If the swing of a loading robot runs past its range, a steel toe on the turning part strikes a fixed post, and this is that post. It stands in a 30 mm H7 bore through a 20 mm C45 cap, 88 mm from the swing axis. The column's wall lies under part of the bore. A 2 mm cover sheet with a 21 mm hole lies on the cap.

Heights count from the cap's top: the toe spans 6 to 29 mm, and the body above it passes at 29 mm. A fixed ring of 73 mm radius stands beside the post. The blow is sideways, 9.2 kN at its peak, or 13 kN if the motor runs away at full torque. A bent post must come out from above. Yearly need: 200.

The cover's hole limits the shank, so it is 20 mm across and the strength must come from the steel. The post stands 24 mm above the cap, which gives the toe 18 mm of contact and leaves 5 mm under the turning body. Loaded at its very top, the root sees 9,200 x 24/785 = 281 MPa, and about 400 in a runaway. Quenched and tempered 42CrMo4 yields near 750 MPa; plain mild steel would bend.

The foot fills the cap's whole 20 mm and is 0.04 mm over the bore, a press fit. Its shoulder lies under the cover, so the post can't climb out in use.

An M10 thread in the top takes a puller. Its drilling ends above the root, which stays solid. A fully round foot couldn't rise freely past the ring: its near side would lie 88 - 15.02 = 72.98 mm from the swing axis, 0.02 mm inside the ring's 73 mm. So the foot has a flat 1 mm deep along its whole length, which is pressed in facing the ring and leaves 0.98 mm of air. The flat cuts deeper than the foot's 0.5 mm chamfers, so it shows on the end faces and can be lined up by eye. The post is turned from bar that is bought quenched and tempered, then zinc plated with yellow passivation.

The part in build123d (millimetres):

```python
"""Stop post. Its foot is pressed into the steel cap's whole thickness, and lies between the column's wall and the cover. The thread in its top takes a puller, and the flat on its foot clears the fixed ring on the way up."""

import math
from build123d import *

CENTRE = [(0, 0)]
PITCH = {3: 0.5, 4: 0.7, 5: 0.8, 6: 1, 8: 1.25, 10: 1.5, 16: 2}
TAP_DRILL = {3: 2.5, 4: 3.3, 5: 4.2, 6: 5, 8: 6.8, 10: 8.5, 16: 14}
SHORT_THREAD = 10
DRILL_POINT = 118
LEAD_IN = 0.5
SHEET = 2
CAP_T = 20
STOP_D = 20
STOP_H = 22
STOP_FOOT_D = 30
STOP_FIT = 0.04
STOP_ANGLE = 235  # the post's place round the swing axis
STOP_FLAT = 1  # depth, more than the lead-in


def top(z, spots=CENTRE):
    return [Pos(x, y, z) for x, y in spots]


def bottom(z, spots=CENTRE):
    return [Pos(x, y, z) * Rot(180, 0, 0) for x, y in spots]


def on(frames, places):
    return [frame * place for frame in (frames if isinstance(frames, list) else [frames]) for place in places]


CUT = Mode.SUBTRACT
STANDING, HANGING = (Align.CENTER, Align.CENTER, Align.MIN), (Align.CENTER, Align.CENTER, Align.MAX)


def boss(places, d, height):
    with Locations(*places):
        Cylinder(d / 2, height, align=STANDING)


def hole(places, d, depth):
    with Locations(*places):
        Cylinder(d / 2, depth, align=HANGING, mode=CUT)


def blind_thread(places, size, depth):
    """Tapped to depth, and drilled three pitches further."""
    blind_hole(places, size, depth, TAP_DRILL[size], depth + 3 * PITCH[size])


def blind_hole(places, d, depth, core, drilled):
    hole(places, d, depth)
    hole(places, core, drilled)
    with Locations(*on(places, bottom(-drilled))):
        Cone(core / 2, 0, core / 2 / math.tan(math.radians(DRILL_POINT / 2)), align=STANDING, mode=CUT)


with BuildPart() as piece:
    boss(bottom(0), STOP_FOOT_D + STOP_FIT, CAP_T)
    chamfer(piece.edges().filter_by(GeomType.CIRCLE), LEAD_IN)
    with Locations(Rot(0, 0, STOP_ANGLE - 180) * Pos((STOP_FOOT_D + STOP_FIT) / 2 - STOP_FLAT, 0, 0)):  # the flat faces the ring
        Box(STOP_FOOT_D, STOP_FOOT_D, CAP_T, align=(Align.MIN, Align.CENTER, Align.MAX), mode=CUT)
    boss(top(0), STOP_D, SHEET + STOP_H)
    chamfer(piece.edges().sort_by(Axis.Z)[-1], LEAD_IN)
    blind_thread(top(SHEET + STOP_H), 10, SHORT_THREAD)

result = piece.part
```
